- Balances the orbiting scroll of a dry vacuum pump. It turns with the shaft at 1,800 rpm, opposite a crank pin whose axis is 4.5 mm off the shaft's.
- Unbalance: 16.7 kg mm, as close to the scroll in front as the room allows.
- Datum: shaft axis, and z = 0 at the ring behind the weight, positive toward the scroll.
- Clamped between that ring, 33 mm across, and a shaft collar, 42 mm across, at z = 24.
- Shaft 25 mm h5. Its key is 8 mm wide, lies on the crank's side and rises to 15.5 mm from the axis.
- Housing nose ends at z = -2.
- The scroll's hub and its retainer, 76 mm across and centred on the pin, start at z = 26.8, screw heads included. The scroll's back is at z = 61.
- A bellows, 104 mm inside, surrounds everything. It is centred on the shaft at z = -53 and on the pin at z = 55.
- Dry air, about 70 °C. 4,000 a year.

The unbalance has to sit far forward, but the scroll's hub fills the middle. So the weight has two levels: a 24 mm plate clamped on the shaft, and a half-ring rim that reaches forward round the hub to z = 57, 4 mm short of the scroll.

Hub and bellows are centred on the crank pin there, so the rim is too. Its radii of 40 and 49 mm leave 2 mm to the retainer and 3 mm to the bellows.

At 7.0 g/cm³ the plate gives 9.7 kg mm and the rim 7.0, together 16.7. At speed that pulls with 0.0167 × 188² = 590 N.

Straight walls and two levels suit pressing and sintering, and 4,000 a year pays for the die. The keyway is pressed in as well. The two clamped faces are then ground parallel, because a skewed face would bend the shaft when it is clamped up. The surface is blackened.

CAD program (CadQuery, mm):

```python
"""Counterweight. Its rim reaches forward between the scroll's hub and the bellows.

The program's z is 5 mm more than the brief's: the face on the ring behind the weight lies at z = 5 here.
"""

import cadquery as cq

THROW = 4.5
SHAFT_D = 25
BEARING_B = 15
FRONT_BEARING_Z = -BEARING_B
NOSE_LIP_Z = FRONT_BEARING_Z + BEARING_B
COLLAR_Z = 29
RING_T = 5
WEIGHT_HUB_R = 20
WEIGHT_Z, WEIGHT_R, WEIGHT_RIM_R, WEIGHT_END_Z, WEIGHT_BORE = NOSE_LIP_Z + RING_T, 49, 40, 62, SHAFT_D + 0.15  # 16.7 kg mm
KEY_W = 8
KEYWAY_TOP = 15.8


def keyed_bore(d):
    bore = cq.Workplane("XY", origin=(0, 0, WEIGHT_Z)).circle(d / 2).extrude(COLLAR_Z - WEIGHT_Z)
    keyway = (
        cq.Workplane("XY", origin=(0, KEYWAY_TOP / 2, WEIGHT_Z))
        .rect(KEY_W, KEYWAY_TOP)
        .extrude(COLLAR_Z - WEIGHT_Z)
    )
    return bore.union(keyway)


# The counterweight's plate and its rim: halves of circles about the crank pin, on the side away from it.
half = (
    cq.Workplane("XY", origin=(0, -WEIGHT_R / 2, WEIGHT_Z))
    .rect(2 * WEIGHT_R, WEIGHT_R)
    .extrude(WEIGHT_END_Z - WEIGHT_Z)
)
recess = (
    cq.Workplane("XY", origin=(0, THROW, COLLAR_Z))
    .circle(WEIGHT_RIM_R)
    .extrude(WEIGHT_END_Z - COLLAR_Z)
)
hub = cq.Workplane("XY", origin=(0, 0, WEIGHT_Z)).circle(WEIGHT_HUB_R).extrude(COLLAR_Z - WEIGHT_Z)

weight = (
    cq.Workplane("XY", origin=(0, THROW, WEIGHT_Z))
    .circle(WEIGHT_R)
    .extrude(WEIGHT_END_Z - WEIGHT_Z)
    .cut(recess)
    .intersect(half)
    .union(hub)
    .cut(keyed_bore(WEIGHT_BORE))
)

result = weight
```
